- Job: the suction housing round a vacuum robot's brush roller, towed over hard floors.
- Datum: the roller's axis, at mid-length, 29 mm above the floor.
- Roller: bristles 62 mm across when free, 366 mm long.
- End plates: flat, at 190 mm left and right. The left one has 4.5 mm holes 38 mm ahead and 38 mm behind, both 2 mm below the axis, and one 32.5 mm behind and above. The right one uses the first two only, and comes off by hand.
- Lip: rubber, 2 mm thick with a 4 mm bead, 36.2 mm behind and 13 mm below the axis.
- Air leaves at the top, 64 mm right of the middle, into a tube of 34 mm bore.
- Two 8 mm aluminium tow lugs sit on the front upper corner, 93 mm either side.
- Litter up to 16 mm high must enter from ahead. Suction reaches 8 kPa at most.
- 200 a year.

Everything but the air hole and two threads runs the full 380 mm, so I draw it as one extruded section and saw it to length. 6063 extrudes well and takes the welds for the lugs and the air tube.

The channel is 64 mm wide inside with 3 mm walls, which leaves 1 mm round the free bristles. At 8 kPa the most stressed place is the corner where the 53 mm rear wall hangs from the roof: 0.008 x 53²/2 over 3²/6 gives at most about 7.5 MPa, which is little for 6063 even beside a weld. The front wall stops 16 mm above the floor, with a sloping outer face that leads litter in. The rear wall comes down to 8 mm and thickens to hold a keyhole slot, 4.4 mm round with a 2.4 mm neck, so the lip slides in from the end without screws.

Three round ports with 3.3 mm holes take tapping screws at the left. At the right, two of them are tapped M4, 16 mm deep, for studs, so that plate can sit under hand nuts. A 34 mm hole through the roof is the only other machining.

The model, in CadQuery:

```python
"""Floor head. An extruded channel with three screw ports. Litter passes under its short front wall; the rear wall has a keyhole slot for the lip."""

import cadquery as cq

TAPPING_PILOT = 3.3
THIN = 2
BRUSH_Z = 29
HEAD_HALF, HEAD_R, HEAD_WALL, HEAD_CORNER, HEAD_SOLE = 190, 32, 3, 12, -21
HEAD_SCREWS = [(-38, -2), (38, -2), (32.5, 32.5)]
STUDS = HEAD_SCREWS[:2]
STUD_IN = 14
LIP_BEAD = 4
LIP_HELD = 8
LIP_Y = 36.2
LIP_PLAY = 0.4
MOUTH_H = 16
AIR_BORE = 34
SPIGOT_X = -64
FAR = 700  # beyond every piece
LENGTH = 2 * HEAD_HALF


def section():
    """A workplane on the head's left end, drawn in y, z."""
    return cq.Workplane("YZ", origin=(-HEAD_HALF, 0, 0))


def head_section(wall=0):
    half = HEAD_R + wall
    return (
        section()
        .moveTo(-half, HEAD_SOLE)
        .rect(2 * half, half - HEAD_SOLE, centered=False)
        .extrude(LENGTH)
        .edges("|X and >Z")
        .fillet(HEAD_CORNER + wall)
    )


rib, mouth, (port_y, port_z) = LIP_Y + (LIP_BEAD + LIP_PLAY) / 2 + THIN, MOUTH_H - BRUSH_Z, HEAD_SCREWS[0]

ports = section().pushPoints(HEAD_SCREWS).circle(9 / 2).extrude(LENGTH)
lip_rib = section().moveTo(0, HEAD_SOLE).rect(rib, port_z - HEAD_SOLE, centered=False).extrude(LENGTH)
ramp = (
    section()
    .polyline([(port_y - 4, port_z), (-HEAD_R - HEAD_WALL, mouth), (0, mouth), (0, port_z)])
    .close()
    .extrude(LENGTH)
)  # leads litter in
front_gap = section().moveTo(-FAR, HEAD_SOLE).rect(FAR, mouth - HEAD_SOLE, centered=False).extrude(LENGTH)
lip_slot = section().center(LIP_Y, HEAD_SOLE).rect(THIN + LIP_PLAY, 2 * LIP_HELD).extrude(LENGTH)
lip_bead = section().center(LIP_Y, HEAD_SOLE + LIP_HELD).circle((LIP_BEAD + LIP_PLAY) / 2).extrude(LENGTH)
pilots = section().pushPoints(HEAD_SCREWS).circle(TAPPING_PILOT / 2).extrude(LENGTH)
stud_holes = section().pushPoints(STUDS).circle(4 / 2).extrude(STUD_IN + 2)
air_bore = cq.Workplane("XY").center(SPIGOT_X, 0).circle(AIR_BORE / 2).extrude(FAR)

result = (
    head_section(HEAD_WALL)
    .union(ports)
    .union(lip_rib)
    .union(ramp)
    .cut(head_section())
    .cut(front_gap)
    .cut(lip_slot)
    .cut(lip_bead)
    .cut(pilots)
    .cut(stud_holes)
    .cut(air_bore)
)
```
